Operators reach over the lower edge of a machine's loading opening hundreds of times a shift, and they lean on it. That edge is now a bare aluminium rail. It needs a sill that takes forearms, dropped parts and 500 N of leaning.

The rail is 45 deep and 1,110 long between two posts. Its top has a slot for M5 nuts, 22.5 behind the front face. Use that front face and the rail's top as datums. The lowest beam of a light curtain passes 32 above the rail, and nothing may enter it. Behind, a moving plate comes to 180 from the front face, and 120 must stay free before it, the standard gap for an arm. The sill should not stand out in front of the rail.

Quantity is 40 a year.

The sill lies on the rail along its whole length, so leaning hardly bends it; it mainly has to resist dents. Rectangular steel tube, 60 x 30 with a 2 mm wall, does that, and it comes with rounded edges for the forearms. It is only sawn, drilled, deburred and painted.

At 30 high it stays 2 under the lowest beam. At 60 deep it starts flush with the rail's front, covers it and stands out 15 behind, which leaves the moving plate just its 120. The length is 1,108, for 1 mm at each post.

Two M5 screws, 940 apart, hold it. Each has a 5.5 hole in the lower wall and a 13 hole above it in the upper one, so head and key pass through and the screw clamps only the lower wall. Both lie 7.5 in front of the tube's middle, over the slot.

Left open, the two 13 holes on top could scratch the forearms that slide over them, and let small parts fall into the tube. So each is deburred before painting and, once its screw is tight, shut with a plastic plug for a 13 hole in a 2 mm wall. The plug's head is at most 1 high, which stays 1 under the lowest beam.

CAD program (CadQuery, mm):

```python
"""Sill. Rectangular tube along Z, its depth along X and its top toward +Y. The rail's front face is x = -30, and the rail's top y = -15."""

import cadquery as cq


def grid(dx, dy, x=0, y=0):
    """The corners of a rectangle, or the two ends of a line."""
    return list(dict.fromkeys((x + i * dx / 2, y + j * dy / 2) for i in (-1, 1) for j in (-1, 1)))


CLEAR = {2.5: 2.7, 3: 3.4, 4: 4.5, 5: 5.5, 6: 6.6, 8: 9, 10: 11}
P = 45
WIDTH = 1200
CROSS_L = WIDTH - 2 * P
SILL_D, SILL_H, SILL_SCREWS = 60, 30, 940

bore = cq.Workplane("XY").rect(SILL_D - 4, SILL_H - 4).extrude(CROSS_L - 2).edges("|Z").fillet(1)
sill = cq.Workplane("XY").rect(SILL_D, SILL_H).extrude(CROSS_L - 2).edges("|Z").fillet(3).cut(bore)

screws = grid(0, SILL_SCREWS, (P - SILL_D) / 2, CROSS_L / 2 - 1)
top = cq.Workplane("XZ", origin=(0, SILL_H / 2, 0))
bottom = cq.Workplane("XZ", origin=(0, -SILL_H / 2, 0))
sill = sill.cut(top.pushPoints(screws).circle(13 / 2).extrude(3))  # deburred, and shut with plastic plugs whose heads are at most 1 high
sill = sill.cut(bottom.pushPoints(screws).circle(CLEAR[5] / 2).extrude(-3))

result = sill
```
